Design the conductor that joins an inverter's negative battery stud to its power board: 74 A continuously, and up to the 125 A rating of the battery fuse. With y measured back from the battery end and z up from the wall, the M8 stud points along y at z 169, with its seat at y 11.9, and the board's M6 terminal lies in the same upright plane at y 58.5, its top face at z 43.5. Between them stands a fan that reaches y 39.7 and z 146, live metal begins at y 70, the two ends may be out of place by 1 mm along z, and 3,000 are made a year.

The two ends share one upright plane, so a flat bar with three square bends does the job: over the fan, down behind it and back onto the terminal. It is cut from 2 mm ETP copper, 25 mm wide, bent and tinned.

The section of 50 mm² gives 1.5 A/mm² at 74 A and 2.5 at 125 A. Over a path of about 170 mm the loss is 74² × 0.00006 ohm = 0.33 W, so the bar needs no cooling of its own.

The level run passes 8.5 mm above the fan, and the drop 7.3 mm behind it. The foot ends 7.5 mm past its bolt, which seats a 14 mm washer and still leaves 4 mm to the live metal.

At the stud the hole is a slot, 8.5 × 10.5 mm, long along z, to take up the 1 mm of scatter. The lower hole is a plain 6.6 mm, as the 111 mm drop springs enough along y.

The part in build123d (millimetres):

```python
"""Minus link."""

from build123d import *

FLOOR_Z = 19
BASE_T = 1.5
PANEL_T = 1.2
CLEAR = {3: 3.4, 4: 4.5, 5: 5.5, 6: 6.6, 8: 8.5, 10: 11}  # clearance hole by thread
PANEL_SET_BACK = 0.5
DC_Y = PANEL_SET_BACK
TERMINAL_Z = 169
BODY_FLOOR = 3
BUSH_T = 4
DISC_SPRING_ROOM = 1.2
SLEEVE_FLANGE_T = 5
SLEEVE_L = BODY_FLOOR + PANEL_T + BUSH_T + DISC_SPRING_ROOM
STANDOFF_L = 10
POWER_T = 2
DECK_Z = FLOOR_Z - BASE_T + STANDOFF_L  # underside of all that stands on the base's standoffs
SINK_Z = DECK_Z + POWER_T
BAR_W = 25
BAR_T = 2
MINUS_END = 7.5
BAR_PLAY = 2  # slots take up the scatter of bends, panel and board
LINK_Z, LINK_DROP_Y = 155.5, 48  # middle planes of the run over the fan and of the drop behind it
MINUS_BOLT_Y = 58.5
POST_TERMINAL = {4: (9, 10, 6, 2), 5: (10, 14, 7, 2), 6: (13, 14, 5, 3)}  # by thread: across, high, pitch of its pins, pins a side
LINK_Y = DC_Y - BODY_FLOOR + SLEEVE_L + SLEEVE_FLANGE_T  # where a link lies on its stud's sleeve


def folded(points, thickness, radii=()):
    """The section of bent sheet whose middle plane runs through the points; the inside radii are its thickness, if not given."""
    with BuildSketch() as section:
        with BuildLine():
            FilletPolyline(*points, radius=[r + thickness / 2 for r in radii] or 1.5 * thickness)
        trace(line_width=thickness)
    return section.sketch


OVER_FAN = [(LINK_Y + BAR_T / 2, TERMINAL_Z + BAR_W / 2), (LINK_Y + BAR_T / 2, LINK_Z), (LINK_DROP_Y, LINK_Z)]
MINUS_FOOT_Z = SINK_Z + POST_TERMINAL[6][1]
MINUS_LINE = [*OVER_FAN, (LINK_DROP_Y, MINUS_FOOT_Z + BAR_T / 2), (MINUS_BOLT_Y + MINUS_END, MINUS_FOOT_Z + BAR_T / 2)]
STUD_SLOT = (CLEAR[8], BAR_PLAY, LINK_Y, TERMINAL_Z)
MINUS_HOLE = (CLEAR[6], 0, MINUS_BOLT_Y, MINUS_FOOT_Z)  # the long drop gives enough by itself
line = MINUS_LINE
level_holes = [STUD_SLOT]
upright_holes = [MINUS_HOLE]

with BuildPart() as link:
    extrude(Plane.YZ * folded(line, BAR_T), amount=BAR_W / 2, both=True)
    for holes, tilt in ((level_holes, 90), (upright_holes, 0)):
        for d, play, y, z in holes:
            with BuildSketch(Pos(0, y, z) * Rot(tilt, 0, 0)):
                if play:
                    SlotOverall(d + play, d, rotation=90)
                else:
                    Circle(d / 2)
            extrude(amount=1.5 * BAR_T, both=True, mode=Mode.SUBTRACT)

result = link.part
```
